Ten arc magnets are bonded round a motor's rotor, and something must hold their pitch while the adhesive cures. One piece goes on each end of the magnets; 100,000 a year.

- Rotor sleeve: steel, 26.94 mm across under the magnets.
- Magnets: inside diameter 27 mm, 2.8 mm thick, 46.9 mm long, each 32° wide. They must end up evenly spaced, within 0.3°.
- At one end the sleeve has a 29.5 mm collar. The magnets' ends must stand 1.5 mm from it.
- A fibre band is wound over the magnets only, from a diameter of 32.6 mm. Nothing beside it may stand higher.
- The piece stays in the rotor, at up to 4500 r/min and about 100 °C, and must not carry flux between the poles.

Ten magnets of 32° leave ten gaps of 4°. I fill the ends of those gaps with fingers on a ring, so one piece sets all ten positions. It has to be non-magnetic, hold its size at 100 °C and accept adhesive: PBT-GF30 V0, injection moulded.

The ring is 1.5 mm thick, which is the distance wanted between collar and magnets. Its bore of 27.1 mm slips over the sleeve, and its outside of 32.5 mm stays just under the band, but only if the ring is centred.

The fingers are 3.7° wide, so a magnet can sit 0.15° to either side of its place between them. But the bore is 0.16 mm wider than the sleeve: if it is plain, the ring can sit 0.08 mm off centre, which moves a magnet by nearly 0.3° more. A magnet can then be off by about 0.4°, and 0.3° is allowed. So the bore has three ribs, 0.12 mm high, that grip the sleeve and centre the ring; that leaves the 0.15°, and less than 0.1° because the ribs bend the ring slightly. Off centre, the ring's outside can also stand 0.03 mm higher than the magnets on one side, where nothing may. The ribs cure that too: they push the ring out by 0.04 mm at most, and it has 0.05 mm. The fingers are only 0.9 mm wide at the root radius, so I keep them 3 mm long; they guide the magnets' ends and needn't run the full length. Their tips are chamfered by 0.2 mm to find the gaps. The mould parts at the foot of the fingers.

CAD program (CadQuery, mm):

```python
"""Magnet spacer. A ring at each end of the magnets, whose fingers stand between them and set the pole pitch."""

import math
import cadquery as cq

CORE_BORE = 34
POLES = 10
MAGNET_T = 2.8
MAGNET_ARC = 32
BAND_T = 0.2
AIR_GAP = 0.5
ROTOR_D = CORE_BORE - 2 * AIR_GAP
YOKE_OD = ROTOR_D - 2 * (BAND_T + MAGNET_T)
POLE_GAP = 360 / POLES - MAGNET_ARC
SPACER_T, SPACER_PLAY, FINGER_L, FINGER_PLAY = 1.5, 0.1, 3, 0.3  # the finger's play in degrees
RIBS, RIB_H, RIB_R = 3, 0.12, 0.4  # drawn free: they grip the sleeve by 0.04 and centre the ring


def polar(radius, angle):
    return radius * math.cos(math.radians(angle)), radius * math.sin(math.radians(angle))


inner, outer, finger = (YOKE_OD + SPACER_PLAY) / 2, ROTOR_D / 2 - BAND_T - SPACER_PLAY / 2, POLE_GAP - FINGER_PLAY
root, tip = inner + SPACER_PLAY, outer - SPACER_PLAY

spacer = (
    cq.Workplane("XZ")
    .polyline([(inner + 0.3, 0), (outer, 0), (outer, SPACER_T), (inner, SPACER_T), (inner, 0.3)])
    .close()
    .revolve(360, (0, 0, 0), (0, 1, 0))
)

ribs = (  # round ribs in the bore, clear of its chamfer
    cq.Workplane("XY")
    .workplane(offset=0.4)
    .polarArray(inner - RIB_H + RIB_R, 180 / POLES, 360, RIBS)
    .circle(RIB_R)
    .extrude(SPACER_T - 0.4)
)
spacer = spacer.union(ribs)

post = (
    cq.Workplane("XY")
    .workplane(offset=SPACER_T)
    .polyline([polar(root, -finger / 2), polar(tip, -finger / 2), polar(tip, finger / 2), polar(root, finger / 2)])
    .close()
    .extrude(FINGER_L)
    .faces(">Z")
    .edges()
    .chamfer(0.2)
)
for i in range(POLES):
    spacer = spacer.union(post.rotate((0, 0, 0), (0, 0, 1), i * 360 / POLES))

result = spacer
```
